Design the tube that joins the elbow to the wrist of a robot arm. Yearly need: 1,500.

A flanged end piece enters each end with a spigot 65.7 mm in diameter and 24 mm long. The spigot tips face each other 201 mm apart and must seat axially. All further distances run outward from each tip.

- Two radial spring pins, 3 mm, at 21.2 mm, at 0 and 180°. They go in from outside and set the angle while adhesive cures.
- A loose metal ring, 72.6 mm bore and 75 mm outside, covers 23.5 to 28 mm. Behind it, from 19 mm, a rubber band of 71.7 mm free bore seals on the tube with about 1% stretch and pushes the ring outward.
- With the band off, the ring slides back 4.5 mm, so that a spanner can enter beyond 25 mm.

Bending reaches 207 N m at most. Thin wires pass inside. Coolant mist must stay out.

Both ends do most of the work here, so the piece is extruded 6061-T6 tube, 75 mm across to match the ring, with its ends bored and turned.

Each end is bored to 66 mm, 25 mm deep. This leaves 0.15 mm all round for adhesive, and the step down to the 63 mm bore stops the spigot's tip. Outside, a 72.4 mm land, 6 mm long, stretches the band by 1% and lets the ring slide back against the shoulder. The pin holes lie 3.8 mm from the end, where the band covers them.

The weakest section is that land, with 3.2 mm of wall and two 3 mm holes. Its modulus is about 10,900 mm³, so 207 N m gives 19 MPa, or some 57 at a hole's edge. That is low for this alloy. Between the ends the wall is 6 mm. The total length is 251 mm; it is painted, with masked ends.

The model, in FreeCAD:

```python
"""Forearm tube. Z runs along its axis from one end, at 0, to the other, at 251; the spigots' tips seat at 25 and 226."""

import math

import FreeCAD as App
import Part
from FreeCAD import Vector

FOREARM = 376
LEAD_IN = 0.4

# skin
PORT_R, PORT_RIM, FRONT, NOSE, SEAM = 37.5, 48.5, 44, 50, 54
# coupling
LAND_R = 36.2

FOREARM_WALL, FOREARM_SEAT_R = 6, 33
LINK_PIN, FOREARM_PIN_AT, FOREARM_PIN_ANGLES = (3, 10), 3.8, (0, 180)
SPIGOT_LENGTH = 25
BEND_REACH = 68.5

FOREARM_TUBE_LENGTH = FOREARM - BEND_REACH - PORT_RIM - 2 * (SEAM - NOSE)


def forearm_tube_section():
    """Each end is bored for its spigot, and turned down for its band."""
    bore_r, land = PORT_R - FOREARM_WALL, NOSE - FRONT
    end = [
        (bore_r, SPIGOT_LENGTH),
        (FOREARM_SEAT_R, SPIGOT_LENGTH),
        (FOREARM_SEAT_R, LEAD_IN),
        (FOREARM_SEAT_R + LEAD_IN, 0),
        (LAND_R - 0.3, 0),
        (LAND_R, 0.3),
        (LAND_R, land),
        (PORT_R, land),
    ]
    corners = end + [(r, FOREARM_TUBE_LENGTH - z) for r, z in reversed(end)]
    points = [Vector(r, 0, z) for r, z in corners]
    return Part.Face(Part.makePolygon(points + points[:1]))


def forearm_pins(z):
    """The radial pins' holes, which the band covers."""
    holes = []
    for angle in FOREARM_PIN_ANGLES:
        a = math.radians(angle)
        outward = Vector(math.cos(a), math.sin(a), 0)
        holes.append(Part.makeCylinder(LINK_PIN[0] / 2, PORT_R, Vector(0, 0, z), outward))
    return holes


tube = forearm_tube_section().revolve(Vector(0, 0, 0), Vector(0, 0, 1), 360)
for z in (FOREARM_PIN_AT, FOREARM_TUBE_LENGTH - FOREARM_PIN_AT):
    for hole in forearm_pins(z):
        tube = tube.cut(hole)

result = tube
Part.show(result)
```
